A servo measures its angle with a potentiometer, and this part links the potentiometer's shaft to the output gear. Depths are measured down from the ceiling of the gear's pocket.

- Pocket: steel, 4.6 x 4.0 mm with 1.2 mm corner radii, open at the bottom, 4.1 deep. A bearing lies at 4.3.
- Shaft: Ø3, acetal, with two flats 1.6 mm apart from its tip at 2.1 down to 4.6.
- No slack in rotation, since it would show as steering error.
- The gear floats 0.1 mm each way along the axis, and that must not push hard on the wiper.
- The gear is lowered over the shaft blind, with the flats only roughly in line.
- Greasy, -10 °C to well above 50 °C beside a warm motor.
- One per servo, 30,000 a year.

Turning without slack while sliding freely calls for light springs. The part is therefore moulded in acetal, which is springy. The shaft is acetal too, and that pair wears if it rubs for long, but here it slides only 0.1 mm each way, in grease.

A cap 1.4 mm high fills the top of the pocket with 0.08 mm of press, and the pocket's shape keys it. Two jaws hang 2.6 mm below it. Their lips are moulded 1.54 mm apart. The press narrows the cap by 2% and draws each jaw in by about 0.03 mm more, so the 1.6 mm flats spread them by about 0.06 mm each and stay gripped. Behind each jaw 0.2 mm is left free for that movement. The jaws are 2.6 mm wide, enough to cover the whole 2.5 mm flat.

Below the lips the mouth flares to 2.4 mm, and it turns the flats into line as the gear comes down. The shaft's tip stays 0.7 mm under the cap, so the 0.1 mm of float is taken up by sliding. The total length of 4.0 mm ends 0.3 mm above the bearing.

CAD program (FreeCAD, mm):

```python
"""Drive insert. A cap that is pressed into the output gear, with two spring jaws whose flared mouth turns the potentiometer's flats into line.

z = 0 is the open end of the jaws and z runs up; the top of the cap, at z = 4, meets the ceiling of the pocket."""

import FreeCAD as App
import Part
from FreeCAD import Vector

LEAD_IN = 0.3  # chamfer round the top of the cap
POCKET_L, POCKET_W, POCKET_R, POCKET_TOP = 4.6, 4.0, 1.2, 33.7  # the gear's pocket; POCKET_TOP and INSERT_Z are heights in the whole servo
INSERT_Z, INSERT_CAP_H, INSERT_PRESS = 29.7, 1.4, 0.08
JAW_W, JAW_T, JAW_GAP, JAW_GRIP, JAW_MOUTH, JAW_LIP_Z = 2.6, 0.9, 0.2, 0.06, 2.4, 0.5
POT_FLATS = 1.6


root, back = POCKET_TOP - INSERT_CAP_H - INSERT_Z, POCKET_W / 2 - JAW_GAP

length, width = POCKET_L + INSERT_PRESS, POCKET_W + INSERT_PRESS
cap = Part.makeBox(length, width, INSERT_CAP_H, Vector(-length / 2, -width / 2, root))
corners = [e for e in cap.Edges if abs(e.CenterOfMass.z - root - INSERT_CAP_H / 2) < 0.01]
cap = cap.makeFillet(POCKET_R + INSERT_PRESS / 2, corners)
rim = [e for e in cap.Edges if e.CenterOfMass.z > root + INSERT_CAP_H - 0.01]
cap = cap.makeChamfer(LEAD_IN, rim)

profile = [(JAW_MOUTH / 2, 0), (back, 0), (back, root), (back - JAW_T, root), ((POT_FLATS - JAW_GRIP) / 2, JAW_LIP_Z)]
points = [Vector(-JAW_W / 2, y, z) for y, z in profile]
jaw = Part.Face(Part.makePolygon(points + points[:1])).extrude(Vector(JAW_W, 0, 0))
other_jaw = jaw.mirror(Vector(0, 0, 0), Vector(0, 1, 0))

result = cap.multiFuse([jaw, other_jaw]).removeSplitter()
Part.show(result)
```
